A status light hangs under the top plate of a robot gripper, held by a bracket at each end. The fitter aims it once and locks it.

- The light is a bar 210 mm long and 26 mm in diameter, and weighs about 0.17 kg.
- Each end face has an M4 thread on the axis, which is the pivot, and an M3 thread 8 mm from it. With the light facing down, the M3 lies 60 degrees from straight down, on opposite sides at the two ends.
- The pivot lies 18 mm below the plate.
- The plate has two M4 threads for each bracket, 14 mm apart and 12.5 mm beyond the light's end face.
- The light must tilt by at least 100 degrees, and stay put while the robot moves.
- 200 brackets a year, in dusty air.

At twice its weight the light puts under 2 N on each bracket, so stiffness and handling decide the gauge. I take 2 mm stainless 304, laser cut with a single bend. It needs no coating.

The foot is 18 mm long and takes two M4 screws in 4.5 mm holes. The leg is 24 mm wide and ends in a half circle round the pivot hole, 18 mm below the plate. The bar's 13 mm radius then leaves 5 mm under the plate.

An arc slot on an 8 mm radius runs 60 degrees to either side of straight down. The M3 screw starts at one end of it, so the light tilts through 120 degrees, and tightening the screw locks it. With both M3 screws in, the two brackets block each other, so one screw must be left out to aim the light; which one decides the way it tilts. The slot is 3.4 mm wide. That leaves 4 mm of sheet to the pivot hole and 2.3 mm to the rim.

CAD program (FreeCAD, mm):

```python
"""Light bracket. z = 0 lies under the top plate, y = 0 on the light's end."""

import math

import FreeCAD as App
import Part
from FreeCAD import Vector

CLEAR = {3: 3.4, 4: 4.5, 5: 5.5, 6: 6.6, 8: 9, 10: 11}
LIGHT_DROP = 18
BRACKET_B, BRACKET_T, BRACKET_FOOT, BRACKET_R, BRACKET_SCREW = 24, 2, 18, 2, (7, 12.5)
TILT_R, TILT_ARC = 8, 60
OVER = 1  # overshoot of the profiles where the other one trims them


def bore(x, y, d, depth):
    """A hole from the face inward."""
    return Part.makeCylinder(d / 2, depth, Vector(x, y, -depth))


def polar(r, angle):
    a = math.radians(angle)
    return Vector(r * math.cos(a), r * math.sin(a), 0)


def outline(*curves):
    """A face inside a closed chain of curves."""
    return Part.Face(Part.Wire([c.toShape() for c in curves]))


BRACKET_HOLES = [(s * BRACKET_SCREW[0], BRACKET_SCREW[1]) for s in (-1, 1)]


def bracket_leg():
    """The hanging leg (x, z), with its pivot hole and the slot that locks the tilt."""
    r, top = BRACKET_B / 2, LIGHT_DROP + OVER
    leg = outline(
        Part.LineSegment(Vector(-r, top, 0), Vector(-r, 0, 0)),
        Part.Arc(Vector(-r, 0, 0), Vector(0, -r, 0), Vector(r, 0, 0)),
        Part.LineSegment(Vector(r, 0, 0), Vector(r, top, 0)),
        Part.LineSegment(Vector(r, top, 0), Vector(-r, top, 0)),
    )
    pivot = outline(Part.Circle(Vector(0, 0, 0), Vector(0, 0, 1), CLEAR[4] / 2))

    w = CLEAR[3] / 2
    start, end = 270 - TILT_ARC, 270 + TILT_ARC
    inner, outer = TILT_R - w, TILT_R + w
    slot = outline(
        Part.Arc(polar(outer, start), polar(outer, 270), polar(outer, end)),
        Part.Arc(polar(outer, end), polar(TILT_R, end) + polar(w, end + 90), polar(inner, end)),
        Part.Arc(polar(inner, end), polar(inner, 270), polar(inner, start)),
        Part.Arc(polar(inner, start), polar(TILT_R, start) + polar(w, start - 90), polar(outer, start)),
    )

    depth = Vector(0, 0, BRACKET_FOOT + 2 * OVER)
    solid = leg.extrude(depth).cut([pivot.extrude(depth), slot.extrude(depth)])
    # upright, from beyond the foot's end to behind the leg
    solid.Placement = App.Placement(
        Vector(0, BRACKET_FOOT + OVER, -LIGHT_DROP), App.Rotation(Vector(1, 0, 0), 90)
    )
    return solid


t, low = BRACKET_T, -LIGHT_DROP - BRACKET_B / 2 - OVER
side = -BRACKET_B / 2 - OVER
bend = BRACKET_R + t  # outer radius, and the distance of the bend's centre from both faces


def at(y, z):
    return Vector(side, y, z)


def bend_arc(r):
    """The bend at radius r, from the leg up to the foot."""
    m = r * math.sqrt(0.5)
    return Part.Arc(at(bend - r, -bend), at(bend - m, -bend + m), at(bend, -bend + r))


section = outline(
    Part.LineSegment(at(0, low), at(t, low)),
    Part.LineSegment(at(t, low), at(t, -bend)),
    bend_arc(BRACKET_R),
    Part.LineSegment(at(bend, -t), at(BRACKET_FOOT, -t)),
    Part.LineSegment(at(BRACKET_FOOT, -t), at(BRACKET_FOOT, 0)),
    Part.LineSegment(at(BRACKET_FOOT, 0), at(bend, 0)),
    bend_arc(bend),
    Part.LineSegment(at(0, -bend), at(0, low)),
)
bracket = section.extrude(Vector(BRACKET_B + 2 * OVER, 0, 0))
bracket = bracket.common(bracket_leg()).removeSplitter().Solids[0]

# upright corners at the foot's end
corners = [
    e for e in bracket.Edges
    if abs(e.CenterOfMass.y - BRACKET_FOOT) < 0.01 and abs(e.Length - t) < 0.01
]
bracket = bracket.makeFillet(BRACKET_R, corners)
bracket = bracket.cut([bore(x, y, CLEAR[4], t) for x, y in BRACKET_HOLES])

result = bracket
Part.show(result)
```
